- Seals a screwed lid on the sloping plastic cover of a battery vehicle against dust, and stops it rattling. Fuses and electronics lie underneath.
- Datum: the middle of the lid's seat, x forward.
- The lid's flat seat is 372 × 222 mm with 18 mm corners.
- The cover's opening is 336 × 196 mm, with its middle at x = −2. Its corners have a 28 mm radius at the rear and 7 mm at the front.
- A second hole in the cover, 44 × 44 mm, lets the key switch's cable through. It lies under the lid too, about 75 mm behind the seat, where the lid is hollow and its rim stands off the cover by the seal's thickness.
- Four M5 screws at ±175 and ±95 mm hold the lid.
- Both faces are formed plastic sheet and slightly uneven.
- The lid comes off for service, and the seal must stay with the cover.
- 250 a year.

Both faces are flat but not true, so a soft flat frame between them closes the opening. It is cut in one piece from 1 mm NBR sheet, so there are no joints to leak at the corners.

The frame's outside matches the lid's seat and the inside matches the opening, so nothing hangs into the way of the electronics. That leaves 13 mm along the long sides, 16 mm at the rear and 20 mm at the front. It can be glued to the cover over this width and stays there when the lid is lifted.

Four 5.5 mm holes let the screws through. The 28 mm rear corners keep about 11 mm of rubber between the rear holes and the opening. At the front holes it is about 7 mm. Laser cutting needs no die for 250 pieces.

The frame alone wouldn't keep dust from the electronics. Dust passes through the 1 mm gap under the lid's rim, and would go on down the 44 × 44 mm cable hole, which the frame doesn't enclose. So a tongue of the same sheet runs back from the frame and covers that hole, whose middle is 284 mm behind the datum and 132 mm down the slope. About 10 mm of rubber or more lies on the cover all round it. The lid doesn't press on the tongue, so this border must be glued, or the cable could pull it up when the lid is lifted.

The 4 mm cable slides through a 4 mm hole in line with the key switch. A 22 mm slit across this hole stretches open for the plug on the cable's end, and otherwise leaves only the laser's cut, about 0.2 mm wide. The switch ends about 1 mm above the cover, so it may touch the rubber, which can give way there. With its tongue the seal takes 502 × 275 mm of sheet.

CAD program (build123d, mm):

```python
"""Panel gasket. The middle of the lid's seat is at (238, -226), and the cover's face at z = 0."""

from build123d import *

Z = Vector(0, 0, 1)
SIDES = (-1, 1)
CLEAR = {3: 3.4, 4: 4.5, 5: 5.5, 6: 6.6, 8: 9, 10: 11, 12: 12.5}
RECESS, RECESS_AT, GASKET_T = (372, 222), (238, -226), 1  # the seat's size and middle, and the seal's thickness
LID_HOLES = (350, 190)
LID_OPENING = ((68, 404), (-324, -128))
KEY_TONGUE = [(-78, -126, 22), (60, -170), (60, -130), (-14, -62, 22), (-78, -62, 22)]  # over the cover's 44 x 44 cable hole at (-46, -94)
KEY_CABLE, KEY_CABLE_AT, KEY_SLIT = 4, (-53, -88), (22, 0.2)  # the slit lets the cable's plug through
UP = (Align.CENTER, Align.CENTER, Align.MIN)


def at(point, direction=Z, x=None):
    """The place at point whose z axis has that direction."""
    return Plane(origin=Vector(point), x_dir=x, z_dir=Vector(direction)).location


def outline(corners, plane=Plane.XY):
    """A closed sketch through corners (u, v) or (u, v, radius)."""
    with BuildSketch(plane) as sketch:
        Polygon(*[tuple(c)[:2] for c in corners], align=None)
        for corner in corners:
            if isinstance(corner, tuple) and len(corner) == 3:
                fillet(sketch.vertices().sort_by_distance((*corner[:2], 0))[0], corner[2])
    return sketch.sketch


def peg(d, length, points, direction=Z, mode=Mode.ADD):
    with Locations(*[at(p, direction) for p in points]):
        Cylinder(d / 2, length, align=UP, mode=mode)


def holes(d, depth, points, direction=-Z):
    peg(d, depth, points, direction, Mode.SUBTRACT)


def window(w, h, r, plane, centre):
    with BuildSketch(plane) as sketch:
        with Locations(centre):
            RectangleRounded(w, h, r)
    return sketch.sketch


def cut(sketch, depth):
    extrude(sketch, depth, both=True, mode=Mode.SUBTRACT)


def corners_of(size, centre, z):
    return [Vector(centre[0] + a * size[0] / 2, centre[1] + b * size[1] / 2, z) for a in SIDES for b in SIDES]


def lid_screws(z):
    return corners_of(LID_HOLES, RECESS_AT, z)


def lid_opening(plane):
    (rear, front), (top, low) = LID_OPENING
    return outline([(rear, top, 28), (front, top, 7), (front, low, 7), (rear, low, 28)], plane)


with BuildPart() as gasket:
    extrude(window(*RECESS, 18, Plane.XY, RECESS_AT), GASKET_T)  # a frame between cover and lid
    extrude(outline(KEY_TONGUE), GASKET_T)  # glued down round the cable hole
    cut(lid_opening(Plane.XY), GASKET_T)
    holes(CLEAR[5], GASKET_T, lid_screws(0), Z)
    holes(KEY_CABLE, GASKET_T, [(*KEY_CABLE_AT, 0)], Z)
    with Locations((*KEY_CABLE_AT, 0)):
        Box(*KEY_SLIT, 2 * GASKET_T, mode=Mode.SUBTRACT)

result = gasket.part
```
